This is the body of a servo motor, joining a front flange and a rear casting whose faces stand 125 mm apart. From the rear face, it holds a steel stator 90.09 mm in diameter between 38.5 and 94.5 mm, and carries away about 100 W. The rear spigot is 89.96 mm and the front one 88.96 mm, each 5.5 mm long with an O-ring. M4 screws reach 11.8 mm in from the front at (±44.5, ±26.5) and (±26.5, ±44.5), and 10.8 mm from the rear at (±44.5, 26.5) and (±26.5, −44.5). M8 bolts with 13 mm heads sit behind the flange on a 115 mm circle, at 45 degrees. Peak torque is 14.5 Nm, coolant splashes the outside, and the body stays within the 98 mm square flange. The motor runs on 230 V, and its protective earth passes from the rear casting through the body's end faces to the flange. We need 3,000 a year.

The section is the same from end to end, and the stator wants a long bore without draft, so I extrude it in 6063-T6, which also conducts the heat well. It is sawn, bored, tapped and painted on the outside only. Both end faces, the bore and the threads are masked: the earth path needs bare metal at the joints, and the spigots have only 0.04 mm of play.

The outside is 97 mm across. Over the 90 mm bore this leaves 3.5 mm at the middle of each side. Ribs beside the flats thicken the wall where the M4 screws go, with 2 mm of metal outside each thread. The corners are hollowed to R8.5 about the M8 bolts, which leaves just over 2 mm round their heads.

From the rear the bore is 90 mm up to 94.5 mm, then 89 mm. The 0.5 mm step stops the stator as it is shrunk in, and a groove 0.3 mm deep clears its corner. Both mouths are chamfered to lead the O-rings in. All threads are 13 mm long and blind, so coolant can't follow a screw inside.

The model, in CadQuery:

```python
"""Housing. Extruded; z = 0 is its rear end. The stator is shrunk in from there, up to the relieved step in the bore."""

import math
import cadquery as cq

FLANGE_T = 10.5
BODY, HOUSING_L, SHELL_R = 97, 125, 50
RIB_FOOT, RIB_EDGE, RIB_R, RIB_SLOPE, CORNER_R = 22.5, 32, 2.5, 1.4, 8.5
PORT_OUT, PORT_ALONG = 44.5, 26.5
Z_SEAM = -FLANGE_T - HOUSING_L
LEAD_IN = 0.5
HOUSING_BORE = 90
FRONT_BORE = 89
Z_STACK = -41
RELIEF_W, RELIEF_DEEP = 1, 0.3
TAP_DRILL = {3: 2.5, 4: 3.3, 6: 5}
PITCH = {3: 0.5, 4: 0.7, 6: 1}
PORT_TAP = 13
TAP_RUNOUT = 3  # pitches drilled past the thread


def lean(depth, angle):
    return depth * math.tan(math.radians(angle))


PORTS = [(a * p, b * q) for p, q in ((PORT_OUT, PORT_ALONG), (PORT_ALONG, PORT_OUT)) for a in (-1, 1) for b in (-1, 1)]
REAR_PORTS = [(side * x, y) for x, y in ((PORT_OUT, PORT_ALONG), (PORT_ALONG, -PORT_OUT)) for side in (-1, 1)]


def turned(*points):
    """A profile of (radius, z) points, revolved about z."""
    return cq.Workplane("XZ").polyline(points).close().revolve(360, (0, 0, 0), (0, 1, 0))


def tapped_hole(size, length):
    """A blind tapped hole that goes down from z = 0, with its drill's run-out and point."""
    core, deep = TAP_DRILL[size] / 2, length + TAP_RUNOUT * PITCH[size]
    return turned((0, 0), (size / 2, 0), (size / 2, -length), (core, -length), (core, -deep), (0, -deep - lean(core, 20)))


def side_grooves(reach):
    """The two grooves of one side, open outward as far as reach."""
    groove = (
        cq.Workplane("XY")
        .polyline([
            (BODY / 2 - 5, 10),
            (reach, 10),
            (reach, RIB_FOOT + 2 * RIB_SLOPE),
            (BODY / 2 + 2, RIB_FOOT + 2 * RIB_SLOPE),
            (BODY / 2 - 5, RIB_FOOT - 5 * RIB_SLOPE),
        ])
        .close()
        .extrude(HOUSING_L)
        .cut(cq.Workplane("XY").circle(SHELL_R).extrude(HOUSING_L))
        .edges("|Z")
        .filter(lambda e: RIB_FOOT - 5 < e.Center().y < RIB_FOOT)
        .fillet(3)
    )
    return groove.mirror("XZ", union=True)


def housing_body():
    body = (
        cq.Workplane("XY")
        .box(BODY, 2 * RIB_EDGE, HOUSING_L, centered=(True, True, False))
        .union(cq.Workplane("XY").box(2 * RIB_EDGE, BODY, HOUSING_L, centered=(True, True, False)))
        .edges("|Z")
        .filter(lambda e: abs(abs(e.Center().x) - abs(e.Center().y)) < 0.1)
        .fillet(CORNER_R)
        .edges("|Z")
        .filter(lambda e: max(abs(e.Center().x), abs(e.Center().y)) > BODY / 2 - 0.1)
        .fillet(RIB_R)
    )
    grooves = side_grooves(BODY)
    for i in range(4):
        body = body.cut(grooves.rotate((0, 0, 0), (0, 0, 1), 90 * i))
    return (
        body.edges("|Z")
        .filter(lambda e: abs(min(abs(e.Center().x), abs(e.Center().y)) - RIB_FOOT) < 0.01)
        .fillet(3)
    )


step, rear, front = Z_STACK - Z_SEAM, HOUSING_BORE / 2, FRONT_BORE / 2
bore = turned(
    (0, 0),
    (rear + LEAD_IN, 0),
    (rear, 2 * LEAD_IN),
    (rear, step - RELIEF_W),
    (rear + RELIEF_DEEP, step - RELIEF_W),
    (rear + RELIEF_DEEP, step),
    (front, step),
    (front, HOUSING_L - 2 * LEAD_IN),
    (front + LEAD_IN, HOUSING_L),
    (0, HOUSING_L),
)
housing = housing_body().cut(bore)

port = tapped_hole(4, PORT_TAP)
rear_port = port.rotate((0, 0, 0), (1, 0, 0), 180)
for x, y in PORTS:
    housing = housing.cut(port.translate((x, y, HOUSING_L)))
for x, y in REAR_PORTS:
    housing = housing.cut(rear_port.translate((x, y, 0)))

result = housing
```
